Four belt-driven slides in a screwdriving machine each need a fixed hold on their belt. This part backs the belt and joins it to the slide; a separate toothed grip plate holds the teeth from the other side.

- Belt: 15 mm wide, 3 mm pitch. Its edges run 9.2 and 24.2 mm from the slide's face, its back 0.8 mm from the pitch line.
- Grip plate: ten teeth. It has two M3 threads, 22 mm apart and 4.5 mm from the slide's face, and its heel ends flush with the belt's back.
- Slide: two M4 screws come through it, 9 mm apart, 5.3 mm behind the pitch line, and reach up to 10 mm in.
- Room: a guide block begins 10.5 mm behind the pitch line; a wall lies 28 mm from the slide's face.
- Pull: up to 165 N, either way.
- Need: 1,200 a year, one shape for all four slides.

The belt must neither slip nor lift out of the grip plate's grooves. A plain block does this: its flat face lies on the belt's back and on the plate's heel, so tightening closes the gap to the belt's own thickness and no further. It is milled from 6061-T6 bar, tumbled and anodised.

The block is 30 mm long, which is ten belt pitches, and 25 mm high, so it covers the belt's full width. It is 9 mm thick and ends 0.7 mm before the guide block. For that reason the M3 heads, 3 mm high, are sunk 4 mm deep.

The two M4 threads enter the end on the slide, between the M3 holes, and are 12 mm deep. The belt pulls 16.7 mm above that end. If the far screw alone resisted tipping, 19.5 mm from the block's edge, it would carry 165 × 16.7 / 19.5 = 141 N.

CAD program (OpenSCAD, mm):

```openscad
// Belt clamp. x along the belt, y = 0 on its pitch line, z from the carriage's face.

$fn = 96;
eps = 0.01;

// M4 thread
PITCH = 0.7;
THREAD = 4;
SCREW_L = 10;

// M3 cap screw
CLEARANCE = 3.4;
COUNTERBORE = 6.5;
GRIP = 5;

BELT_BACK = 0.8;
CLAMP_L = 30;
CLAMP_T = 9;
CLAMP_H = 25;
CLAMP_MID = BELT_BACK + CLAMP_T / 2;

// The threads of a screw, blind with room under the tip.
module tapped() {
    depth = ceil(SCREW_L + 1.5 * PITCH);
    translate([0, 0, -eps]) {
        cylinder(d = THREAD, h = depth + eps);
        cylinder(d = THREAD - PITCH, h = depth + 2 * PITCH + eps);
    }
}

// The clearance hole of a screw; the head is sunk where the piece is thicker than the grip.
module cleared(thick) {
    translate([0, 0, -eps])
        cylinder(d = CLEARANCE, h = GRIP + 2 * eps);
    translate([0, 0, GRIP])
        cylinder(d = COUNTERBORE, h = thick - GRIP + eps);
}

difference() {
    translate([-CLAMP_L / 2, BELT_BACK, 0])
        cube([CLAMP_L, CLAMP_T, CLAMP_H]);

    for (x = [-11, 11])
        translate([x, BELT_BACK, 4.5])
            rotate([-90, 0, 0])
                cleared(CLAMP_T);

    for (x = [-4.5, 4.5])
        translate([x, CLAMP_MID, 0])
            tapped();
}
```
